400 pivot studs a year are wanted for the camera lift of a sewer crawler, two per machine. Each one stands out from the head and carries the upper end of a thin guide link that swings through 75 degrees.

Distances are from the outer face of the head's side cover. The cover is aluminium, 4 mm thick, with a reamed 8 mm hole; behind it is a gas-filled wire pocket, so no water may pass and nothing may stand into it. The link is 5 mm thick and lies from 18.5 to 23.5 mm. Its plastic bush has an 8 mm bore and a 15 mm flange whose inner face is at 17.5 mm.

The link loads the stud with up to 100 N across its axis. It must come off for service while the stud stays in place.

The link sits well outside the cover, so the stud is a short cantilever. With 100 N at 21 mm, the 8 mm spigot sees 2,100 / 50 = 42 MPa, which 303 stainless bears easily. The softer aluminium hole is the weaker side. A 14 mm collar therefore rests on the cover and takes much of the tilt.

The collar is 17.4 mm long and ends 0.1 mm short of the bush's flange. The 7.96 mm journal ends at 23.7 mm, 0.2 mm beyond the link. A screw with a wide head can thus be tightened against the stud in an M5 thread, 11 mm deep, without clamping the link.

The spigot is 4 mm long, flush with the cover's inside. It is knurled, 0.04 mm oversize, and pressed in wet with sealant to keep the gas in. Everything is turned from one bar.

The model, in FreeCAD:

```python
"""Link stud."""

import FreeCAD as App
import Part
from FreeCAD import Vector

RUN = 0.04
TIGHT = 0.04
SIDE_LINK_X = 44.5
SIDE_LINK_T = 5
HEAD_X = 26
COVER_T = 4


def turned(profile):
    """Revolves corners (diameter, z) about z; a third number chamfers that corner."""
    corners, points = [Vector(c[0] / 2, 0, c[1]) for c in profile], []
    for k, (c, p) in enumerate(zip(profile, corners)):
        if len(c) > 2:
            for q in (corners[k - 1], corners[(k + 1) % len(corners)]):
                points.append(p + (q - p).normalize() * c[2])
        else:
            points.append(p)
    face = Part.Face(Part.makePolygon(points + points[:1]))
    return face.revolve(Vector(0, 0, 0), Vector(0, 0, 1), 360)


spigot = (8, COVER_T)
collar = (14, SIDE_LINK_X - 1.1 - HEAD_X)
journal = (8, SIDE_LINK_T + 1.3)
m = 5
depth = 11

d, end = spigot[0] + TIGHT, collar[1] + journal[1]
stud = turned([(0, -spigot[1]), (d, -spigot[1], 0.3), (d, 0), (collar[0], 0), (*collar, 0.5), (journal[0] - RUN, collar[1]), (journal[0] - RUN, end, 0.3), (0, end)])
hole = Part.makeCylinder(m / 2, depth, Vector(0, 0, end - depth))

result = stud.cut(hole)
Part.show(result)
```
